To lock the turning bezel of a dial indicator, this part presses on its skirt when a finger screw is tightened. The M3 screw goes radially into the case and bears through a collar 5 mm across, with a pull of about 170 N. Along the dial's axis, measured from the screw, the skirt lies from 5.2 to 8.5 mm to the front, and a fixed rim of the case from 2.8 to 5.7 mm to the rear. Both have a radius of 27.7 mm; the case between them is 0.3 mm lower. Other parts pass beyond 8 mm to the front. A 1.5 mm dowel stands out of the case 4.1 mm to the rear. 1,500 a year.

A flat strap bridges skirt and rim, and the screw pulls its middle down between them. The 0.3 mm hollow below lets it bend and press. It reaches 7.5 mm to the front, for 2.3 mm of overlap on the skirt, and 5.7 mm to the rear.

With the two contacts centred 6.35 and 4.25 mm from the screw, the skirt gets 170 × 4.25 / 10.6 = 68 N. That bends the strap with 68 × 6.35 = 430 N mm at the 3.3 mm screw hole. There it is 3.7 mm of metal, 1.5 mm thick, so the stress is about 310 MPa. Soft stainless would stay bent; hard 301 spring strip doesn't.

The heel has a fork 1.8 mm wide that straddles the dowel, so the strap can't turn with the screw. The whole outline, 7 mm wide with 1 mm corners, is one laser cut with no bends.

CAD program (CadQuery, mm):

```python
"""Clamp. A strap about the screw's axis: its toe (-x) lies on the bezel's skirt, its forked heel on the case's rim."""

import cadquery as cq

AXIS_Z = 8  # height of the screw's axis above the indicator's back; DOWEL_Z is the dowel's
CLAMP_T, CLAMP_W, CLAMP_TOE, CLAMP_HEEL, CLAMP_HOLE, CLAMP_FORK = 1.5, 7, 7.5, 5.7, 3.3, 1.8
DOWEL_Z = 3.9

clamp = (
    cq.Workplane("XY", origin=((CLAMP_HEEL - CLAMP_TOE) / 2, 0, 0))
    .box(CLAMP_HEEL + CLAMP_TOE, CLAMP_W, CLAMP_T, centered=(True, True, False))
    .edges("|Z")
    .fillet(1)
    .faces(">Z")
    .workplane(origin=(0, 0, 0))
    .hole(CLAMP_HOLE)
)

fork = (
    cq.Workplane("XY", origin=(CLAMP_HEEL, 0, 0))
    .slot2D(2 * (CLAMP_HEEL - AXIS_Z + DOWEL_Z + 0.1) + CLAMP_FORK, CLAMP_FORK)
    .extrude(CLAMP_T)
)

result = clamp.cut(fork)
```
